A welding robot's arm housing has a hand hole, through which fitters reach the cable plugs, and it needs a removable cover against spatter, 500 of them a year. From the elbow axis, x forward and z up, the hole spans x 64 to 152 and z 110 to 204 in a flat face that runs from x 30 to 180 and up to z 230, but only to x 145 below z 112; M4 threads lie at (37, 223), (105, 223), (173, 223), (37, 145), (37, 109), (138, 116), (173, 119), (72, 74) and (138, 74), under a 1 mm rubber gasket. A round flange of 84 mm radius about the elbow axis and a stop lug that reaches up to z 67 must stay free.

Nothing loads this cover except its gasket, so flat 5052 sheet, 3 mm thick, is enough. It is laser-cut and powder-coated, and weighs a third of steel on an arm that has to carry it.

The outline stays about 1 mm inside the face at the front and top, at x 179 and z 229, and follows the step at x 144 and z 112. Its lower edge at z 68 passes just above the stop lug. The lower back corner is cut off at 45°, from (30, 106) to (68, 68). That line runs 96 mm from the elbow axis and so leaves 12 mm to the round flange.

Nine 4.5 mm holes match the threads. The longest stretch between two screws is 104 mm, at the front edge.

The model, in FreeCAD:

```python
"""Arm side cover, drawn flat: from the elbow axis x is forward and y is up; z points outward from the gasket."""

from math import sin, tan
import FreeCAD as App
import Part
from FreeCAD import Vector

ARM_BACK = 30
COVER = 3
SIDE_COVER = [(ARM_BACK, 229, 3), (ARM_BACK, 106, 6), (68, 68, 6), (144, 68, 3), (144, 112, 2), (179, 112, 3), (179, 229, 3)]
SIDE_SCREWS = [(37, 223), (105, 223), (173, 223), (37, 145), (37, 109), (138, 116), (173, 119), (72, 74), (138, 74)]


def outline(corners):
    """A polygon; the third number rounds that corner."""
    bends = []
    for before, (x, y, r), after in zip([corners[-1], *corners], corners, [*corners[1:], corners[0]]):
        corner = Vector(x, y, 0)
        back, on = ((Vector(c[0], c[1], 0) - corner).normalize() for c in (before, after))
        half = back.getAngle(on) / 2
        middle = (back + on).normalize()
        bends.append([corner + back * (r / tan(half)), corner + middle * (r / sin(half) - r),
                      corner + on * (r / tan(half))])
    edges = []
    for bend, following in zip(bends, [*bends[1:], bends[0]]):
        edges.append(Part.Arc(*bend).toShape())
        edges.append(Part.LineSegment(bend[-1], following[0]).toShape())
    return Part.Face(Part.Wire(edges))


cover = outline(SIDE_COVER).extrude(Vector(0, 0, COVER))
cover = cover.cut([Part.makeCylinder(4.5 / 2, COVER, Vector(x, y, 0)) for x, y in SIDE_SCREWS])

result = cover
Part.show(result)
```
